Between the lower blade rows of a turbomolecular pump stand fixed blades that turn the gas back and pass it down. Please design one half of such a row; two halves slide in from the sides round the finished rotor. Heights are from the underside of the clamped rim.
- Rotor: the row below ends at −1, and the row above starts at 4. The hub between them is Ø48. Moving blades reach from Ø72 (Ø60 above the top row) to Ø103, at 20 to 25°, and turn clockwise seen from above.
- Clamping rings grip the rim from Ø104 to Ø108.9, above and below. The upper ring's recess is Ø109 and 0.8 deep over the rim.

Keep at least 0.8 from the rotor. The blades should lean against the rotor's, at a similar angle, for compression more than speed. High vacuum, no coating. Each pump takes eight halves, so 12,000 a year.

At 12,000 a year a stamping tool pays, and a shallow blade can be a bent tab. I use 0.8 sheet of 5052-H32, which bends at an inside radius of 0.8.

Each half has 15 tabs between radius 32 and 50. A tab is cut free on three sides and stays joined along a radial spoke 1.6 wide. In the flat blank the slits are 1.1 at the tab's ends but only 0.7 along its free edge, because the bend takes up about 0.35 of sheet. The punch for that long slit is thinner than the sheet, so the tool must guide it close to the die. Bent up 18°, its outer corner reaches height 3.1, so 0.9 is left to the row above and 1 to the row below.

The rim is Ø108.9, 0.1 smaller than its recess, and stays flat where the rings grip it. The inner edge is Ø50, 1 from the hub, and ties the spokes together. The cut edges stand back 0.15 from the centre line so that two halves never jam. The 0.3 seam leaks a little gas back.

CAD program (CadQuery, mm):

```python
"""Outlet stator."""

from math import cos, radians, tan
import cadquery as cq

PLAY, SPLIT = 0.1, 0.15  # on the diameters of the stack; half the gap between the halves of a blade stator
BODY_D = 159.5
NEST_D = 109
SHEET = 0.8
STATOR_ID = 50
TABS, TAB_IN, TAB_OUT, TAB_ANGLE, TAB_BEND, SPOKE, SLIT = 32, 32, 50, 18, 0.8, 1.6, 1.1


def halve(body, gap=SPLIT):
    half = cq.Workplane("XY", origin=(0, gap, 0)).box(BODY_D, BODY_D, BODY_D, centered=(True, False, True))
    return body.intersect(half)


def tab_window():
    """The opening beside a spoke of the outlet stator; its blade is rooted along y = SPOKE / 2."""
    step = radians(360 / TABS)
    near, far = TAB_IN - SLIT, TAB_OUT + SLIT
    return [(near, SPOKE / 2), (far, SPOKE / 2), *[(x, x * tan(step) - SPOKE / 2 / cos(step)) for x in (far, near)]]


def tab_width(x):
    return x * tan(radians(360 / TABS)) - SPOKE - SLIT


hinge = (0, SPOKE / 2, SHEET + TAB_BEND), (1, SPOKE / 2, SHEET + TAB_BEND)
flat = (
    cq.Workplane("XY", origin=(0, SPOKE / 2, 0))
    .polyline([(TAB_IN, 0), (TAB_OUT, 0), (TAB_OUT, tab_width(TAB_OUT)), (TAB_IN, tab_width(TAB_IN))])
    .close()
    .extrude(SHEET)
)
tab = (
    cq.Workplane("XZ", origin=(0, SPOKE / 2, 0))
    .moveTo(TAB_IN, 0)
    .rect(TAB_OUT - TAB_IN, SHEET, centered=False)
    .revolve(TAB_ANGLE, (0, SHEET + TAB_BEND), (1, SHEET + TAB_BEND))
    .union(flat.rotate(*hinge, TAB_ANGLE))
)
window = cq.Workplane("XY").polyline(tab_window()).close().extrude(SHEET)

part = cq.Workplane("XY").circle((NEST_D - PLAY) / 2).circle(STATOR_ID / 2).extrude(SHEET)
for i in range(TABS // 2 - 1):
    angle = 180 / TABS + i * 360 / TABS
    part = part.cut(window.rotate((0, 0, 0), (0, 0, 1), angle))
    part = part.union(tab.rotate((0, 0, 0), (0, 0, 1), angle))

result = halve(part)
```
